Background: a museum seat looks like a horseshoe magnet. Three light plastic shells form its front and sides; this part closes the back and ties the shells to a welded steel frame. Technicians take it off to reach the cables.

- Lies against shells and frame at one flat plane, 52 mm behind the seat's middle.
- Covers the shells' outline: arcs of radius 174 and 90 about (x ±92, height 374), legs down to height 187.
- Shell screws, 2.9 mm: (±192, 215), (±256, 215), (±243, 440), (±140, 462), (±60, 474).
- Frame threads, M4: (±224, 191) and (±54, 541); the welded frame may be out by up to 1 mm.
- Nothing may stand further back than 58 mm.
- Two a year; indoors; same red as the shells.

All the contact faces lie in one plane, so a flat sheet is enough. I laser-cut it from 5052-H32 aluminium, 2 mm thick, which puts its back face at 54 mm. It is painted with the shells.

The outline repeats the shells' exactly, 532 wide and 361 high, so no edge shows from the front.

The ten shell screws have round 3.4 mm holes, since the printed shells can settle to the lid. The frame cannot, as it is welded. Its four holes are therefore slots, 4.5 by 6.5 mm. The lower two lie across and the upper two stand upright, so between them they allow for errors in width and in height, while each pair still locates the lid in the other direction.

CAD program (FreeCAD, mm):

```python
"""Magnet lid."""

import FreeCAD as App
import Part
from FreeCAD import Vector

CLEAR = {3: 3.4, 4: 4.5, 5: 5.5, 6: 6.6, 8: 9.0}  # ISO 273 medium
ARCH_X, ARCH_Z, ARCH_IN, ARCH_OUT = 92, 374, 90, 174  # centres and radii of its corners
ARCH_DEPTH = 108
ARCH_LID = 2
POLE_X = 224
POLE_H = 187
POLE_PLATE = 8
HOOP_TOP = 537
PAD_T = 12
BACK = ARCH_DEPTH / 2 - ARCH_LID  # the face that the lid lies on
LID_SCREWS = {"limb": [(192, 215), (256, 215), (243, 440)], "crown": [(140, 462), (60, 474)]}
X = Vector(1, 0, 0)
Y = Vector(0, 1, 0)
Z = Vector(0, 0, 1)
BOTH = (-1, 1)


def rounded(radius):
    """A plate from the poles up, with its two upper corners rounded."""
    half = ARCH_X + radius
    plate = Part.makeBox(2 * half, ARCH_LID, ARCH_Z + radius - POLE_H, Vector(-half, BACK, POLE_H))
    corners = [e for e in plate.Edges if e.BoundBox.YLength > ARCH_LID / 2 and e.CenterOfMass.z > ARCH_Z]
    return plate.makeFillet(radius, corners)


def drill(d, depth, way, *points):
    """Holes into the face that looks along way."""
    return [Part.makeCylinder(d / 2, depth, p, way * -1) for p in points]


def slot(length, d, depth, point, along, across):
    """A slot into the face that looks along Y."""
    r = d / 2
    end = along * (length / 2 - r)
    tip = along * (length / 2)
    side = across * r
    a, b = point + end - side, point + end + side
    c, e = point - end + side, point - end - side
    wire = Part.Wire([
        Part.Arc(a, point + tip, b).toShape(),
        Part.LineSegment(b, c).toShape(),
        Part.Arc(c, point - tip, e).toShape(),
        Part.LineSegment(e, a).toShape(),
    ])
    return Part.Face(wire).extrude(Y * -depth)


def lid_screws():
    """Screws of the magnet's lid: into the shells, and into the steel frame."""
    shells = [Vector(s * x, BACK + ARCH_LID, z) for s in BOTH for x, z in LID_SCREWS["limb"] + LID_SCREWS["crown"]]
    frame = [Vector(s * x, BACK + ARCH_LID, z) for s in BOTH for x, z in ((POLE_X, POLE_H + POLE_PLATE / 2), (54, HOOP_TOP + PAD_T / 2 - 2))]
    return shells, frame


part = rounded(ARCH_OUT).cut(rounded(ARCH_IN))
shells, frame = lid_screws()
holes = drill(CLEAR[3], ARCH_LID, Y, *shells)
for p in frame:  # slots, since the frame is welded; the lower ones lie across and the upper ones upright
    along, across = (Z, X) if p.z > HOOP_TOP else (X, Z)
    holes.append(slot(CLEAR[4] + 2, CLEAR[4], ARCH_LID, p, along, across))

result = part.cut(holes)
Part.show(result)
```
